- Needed: 120 a year, for a tracked machine that works among stumps and brambles.
- Job: shield the top and flanks of a bar socket on the track frame, and bear a boot, 1 kN, on top.
- Datum: the socket's axis, at the face of the steel pad that it stands on.
- Socket: 70 mm across, standing 73 mm out from the pad. Its weld to the pad must stay clear.
- Pad: 136 mm wide and 130 mm high, centred on the axis. The shield is carried by the pad alone.
- When the track is drawn in, bolt heads on the main frame come within 93 mm of the pad's face.
- Mud must be able to fall out.

A boot on top sets the sheet; the pad and the socket set the rest. The shield is one strip of S235, laser-cut, folded twice and welded to the pad by its end.

- **Section:** an upturned channel, 116 mm wide outside, with its top 58 mm above the axis. That leaves 10 mm of pad at each flank and 7 mm above for the weld.
- **Room inside:** 18 mm between the socket and each wall, so the socket's own weld stays clear.
- **Thickness:** 5 mm. With 1 kN at the middle of the 106 mm top, the moment is 26.5 Nm, or 87 MPa over the 73 mm length.
- **Length:** 73 mm, flush with the socket, so it stays 20 mm short of the bolt heads.
- **Open below:** the legs end at the axis, and mud drops out.
- **Bends:** 10 mm inside radius, twice the sheet's thickness.

The model, in FreeCAD:

```python
"""Front bracket. X runs along the socket's axis and Z is up; the origin is on that axis, halfway along the shield, 36.5 mm out from the pad's face."""

import FreeCAD as App
import Part
from FreeCAD import Vector

BEND_R = {1.5: 2, 2: 2.5, 3: 4, 5: 10}  # inside radius for each sheet thickness
END_X = 628
BRACKET_X, BRACKET_T = 555, 5
SOCKET_L = END_X - BRACKET_X


def rounded_block(width, height, radius):
    """A block along the socket, with its two upper long edges rounded."""
    block = Part.makeBox(SOCKET_L, width, height, Vector(-SOCKET_L / 2, -width / 2, 0))
    edges = [e for e in block.Edges if e.BoundBox.XLength > SOCKET_L / 2 and e.CenterOfMass.z > height / 2]
    return block.makeFillet(radius, edges)


def make_front_bracket():
    outside = rounded_block(116, 58, BEND_R[BRACKET_T] + BRACKET_T)
    inside = rounded_block(116 - 2 * BRACKET_T, 58 - BRACKET_T, BEND_R[BRACKET_T])
    hood = outside.cut(inside)
    return hood


result = make_front_bracket()
Part.show(result)
```
